The front housing of a panel's controller, 500 a year, must hold IP55 in a 2.5 mm door with a 218x159 cut-out and spare 4.5 holes at (±115,±66), by squeezing 3 mm foam to 2. From the cut-out's middle, seen from the front, it takes a 70x39 display window at (-26,21), with a 76x45x1 lens and a 78x47 display behind it; rubber keys sealing in 18.2 bores at (61,44.5), (41,24.5), (61,24.5), (81,24.5), (41,4.5), (61,4.5), (90.5,-23.5), (90.5,-43.5), (-68,-33.5), (-28,-33.5), (7,-33.5), (35,-33.5); and 2.5 light pipes with 3.5x0.8 collars at (-89,29), (-79,29), (-83,-20), (-68,-20), (-48,-20), (-28,-20), (-13,-20), (54,-22.5), (54,-33.5), (54,-44.5). A 209x150 board lies 4 behind the door's face, with plugs pushed onto its long edges; M3 screws from the front at (76,±53), (-13,±53), (-97,±10) pass through it into a rear cover, whose clamps pull the housing against the door, and a 228x162x0.5 film covers the front.

So many openings, seats and supports in one face call for a moulding. I use flame-retardant PC-ABS with a 2 mm face and 0.5 to 3° of draft on the walls.

The bezel is 244 x 178 and stands 10 proud, which covers the cut-out and its foam. A skirt of 216 x 157 enters the door with 1 mm of play all round. Outside it a narrow rib presses the foam to 2 mm, and four rings do the same round the door's spare holes, which would otherwise leak. With the plain skirt, though, a housing pushed into a corner of the cut-out would sit 1.5 mm off the middle, and the rings surround the holes only up to 1.3. So eight ribs stand 0.7 out of the skirt, two on each side, and leave 0.4 of play each way, or 0.6 toward a corner. Their bevelled ends lead the housing into the door, and the foam gives way round them.

The face has a recess 0.5 deep for the film. The screw heads sit in wells beneath that, so no screw breaks the sealed front.

Behind, six bosses carry the board at its level, and 13 thin ledges bear it along its edges, where plugs are pushed on. A frame surrounds the display, and short sleeves guide the light pipes. Ledges, frame and sleeves are 1.2 mm thick, to keep sink marks off the face.

The model, in CadQuery:

```python
"""Controller case, seen from behind: x runs opposite to the brief's, y up, and z inward from the door's face.
Only WINDOW_AT, KEYS, START_KEYS and LAMPS are listed as seen from the front."""

import cadquery as cq

DRAFT = 1  # degrees; half of it on the skirt and its guides, the gasket's rib and the ledges
ROOT_R = 0.6  # where walls, frame, sleeves and bosses meet the floor
BEZEL = (244, 178)
BEZEL_D = 10
CASE_WALL = 2
CUTOUT_HOLES = [(x, y) for x in (-115, 115) for y in (-66, 66)]  # for controllers that are screwed on
SKIRT, SKIRT_D, SKIRT_WALL, OVERLAY, OVERLAY_T = (216, 157), 8, 1.3, (228, 162), 0.5
CASE_FLOOR, CASE_RIB = OVERLAY_T + CASE_WALL - BEZEL_D, 1.2
BOARD_LEVEL = 4
CASE_HOLE = 3.7  # for the screws in case and board; it takes up the scatter of the back's shrinkage
WINDOW, WINDOW_AT, LENS_T = (70, 39), (-26, 21), 1
BEZEL_SEAL_GAP = 2
SEAL_RIB = 1
SEAL_RIB_AT = 3.5
GUIDE_W, GUIDE_PROUD, GUIDE_END, GUIDE_AT = 2, 0.7, 4, (90, 70)  # ribs outside the skirt, which centre the case in the door's cut-out
LAMP_D = 2.5
KEY_SEAT = 18.2
LAMP_COLLAR = (3.5, 0.8)
KEYS = [(61, 44.5), (41, 24.5), (61, 24.5), (81, 24.5), (41, 4.5), (61, 4.5), (90.5, -23.5), (90.5, -43.5), (-68, -33.5), (-28, -33.5)]
START_KEYS = [(7, -33.5), (35, -33.5)]
LAMPS = [(-89, 29), (-79, 29), (-83, -20), (-68, -20), (-48, -20), (-28, -20), (-13, -20), (54, -22.5), (54, -33.5), (54, -44.5)]
CASE_SCREWS = [(x, s * y) for x, y in ((-76, 53), (13, 53), (97, 10)) for s in (-1, 1)]  # under the overlay
BOARD_LEDGES = [(x, 1) for x in (-98, -55, -31, 15, 60, 99)] + [(x, -1) for x in (-98, -56, -24, 9, 39.5, 63.5, 99)]  # place and row


def pad(size, z0, z1, r, at=(0, 0), taper=0):
    """A rounded rectangle from z0 to z1, narrowing by the taper."""
    face = cq.Sketch().rect(*size).vertices().fillet(r)
    return cq.Workplane("XY", origin=(at[0], at[1], z0)).placeSketch(face).extrude(z1 - z0, taper=taper)


def grown(size, by):
    return size[0] + 2 * by, size[1] + 2 * by


def drafted_boss(d, z0, z1, places, draft=DRAFT):
    """d across at z0, narrowing toward z1."""
    return cq.Workplane("XY", origin=(0, 0, z0)).pushPoints(places).circle(d / 2).extrude(z1 - z0, taper=draft)


def drill(d, z0, z1, places):
    return drafted_boss(d, z0, z1, places, draft=0)


def round_roots(body, level, r=ROOT_R):
    """Rounds all that rises from a moulding's floor, which lies at that level."""
    return body.faces("|Z").filter(lambda face: abs(face.Center().z - level) < 1e-4).edges().fillet(r)


def from_behind(places):
    return [(-x, y) for x, y in places]


channel, window = CASE_WALL - BEZEL_D, from_behind([WINDOW_AT])[0]
case = (
    pad(BEZEL, 0, -BEZEL_D, 4, taper=3)
    .faces("<Z").edges().fillet(CASE_WALL + ROOT_R)
    .cut(pad(grown(BEZEL, -CASE_WALL), 0, channel, 2, taper=3))
    .union(pad(SKIRT, channel, SKIRT_D, 2.5, taper=DRAFT / 2))
    .cut(pad(grown(SKIRT, -SKIRT_WALL), SKIRT_D, CASE_FLOOR, 1.2, taper=DRAFT / 2))
)

# a frame round the display, sleeves for the light pipes, and ledges that bear the board under its plugs
case = (
    case.union(pad(grown(WINDOW, 4.8 + CASE_RIB), CASE_FLOOR, CASE_FLOOR + 5, 2.2, window, DRAFT))
    .cut(pad(grown(WINDOW, 4.8), CASE_FLOOR + 5, CASE_FLOOR, 1, window, DRAFT))
    .union(drafted_boss(LAMP_D + 2 * CASE_RIB, CASE_FLOOR, CASE_FLOOR + 2, from_behind(LAMPS)))
    .union(drafted_boss(10, CASE_FLOOR, BOARD_LEVEL, CASE_SCREWS))
)
for level in (channel, CASE_FLOOR):
    case = round_roots(case, level)

# rib under the gasket
seal_rib = pad(
    grown(SKIRT, SEAL_RIB_AT + SEAL_RIB), channel, -BEZEL_SEAL_GAP, 3 + SEAL_RIB, taper=DRAFT / 2
).cut(pad(grown(SKIRT, SEAL_RIB_AT), channel, -BEZEL_SEAL_GAP, 3, taper=-DRAFT / 2))
ledges = (
    cq.Workplane("XY", origin=(0, 0, CASE_FLOOR))
    .pushPoints([(x, row * (SKIRT[1] / 2 - 4.2)) for x, row in BOARD_LEDGES])
    .rect(CASE_RIB, 7)
    .extrude(BOARD_LEVEL - CASE_FLOOR, taper=DRAFT / 2)
)
side, top = (size / 2 + GUIDE_PROUD - GUIDE_W / 2 for size in SKIRT)
guides = (
    cq.Workplane("XY", origin=(0, 0, channel))
    .pushPoints([(s * x, t * y) for x, y in ((side, GUIDE_AT[1]), (GUIDE_AT[0], top)) for s in (-1, 1) for t in (-1, 1)])
    .rect(GUIDE_W, GUIDE_W)
    .extrude(GUIDE_END - channel, taper=DRAFT / 2)
    .faces(">Z").edges().chamfer(0.8)  # leads the case into the door
)
case = (
    case.union(seal_rib)
    .union(drafted_boss(7.4, channel, -BEZEL_SEAL_GAP, CUTOUT_HOLES))  # rings press the gasket round the door's spare holes
    .cut(drafted_boss(4.8, -BEZEL_SEAL_GAP, channel, CUTOUT_HOLES))
    .union(ledges)
    .union(guides)
)

case = (
    case.cut(pad(grown(OVERLAY, 0.2), -BEZEL_D, OVERLAY_T - BEZEL_D, 3))
    .cut(drafted_boss(6.6, -BEZEL_D, BOARD_LEVEL - CASE_WALL, CASE_SCREWS))
    .cut(drill(CASE_HOLE, 0, BOARD_LEVEL, CASE_SCREWS))
    .cut(pad(WINDOW, -BEZEL_D, CASE_FLOOR, 1, window, DRAFT))
    .cut(pad(grown(WINDOW, 3.2), -BEZEL_D, OVERLAY_T + LENS_T - BEZEL_D, 1, window))
    .cut(drafted_boss(KEY_SEAT, -BEZEL_D, CASE_FLOOR, from_behind(KEYS + START_KEYS)))
    .cut(drill(LAMP_D, -BEZEL_D, 0, from_behind(LAMPS)))
    .cut(drill(LAMP_COLLAR[0] + 0.2, -BEZEL_D, OVERLAY_T + LAMP_COLLAR[1] - BEZEL_D, from_behind(LAMPS)))
)

result = case
```
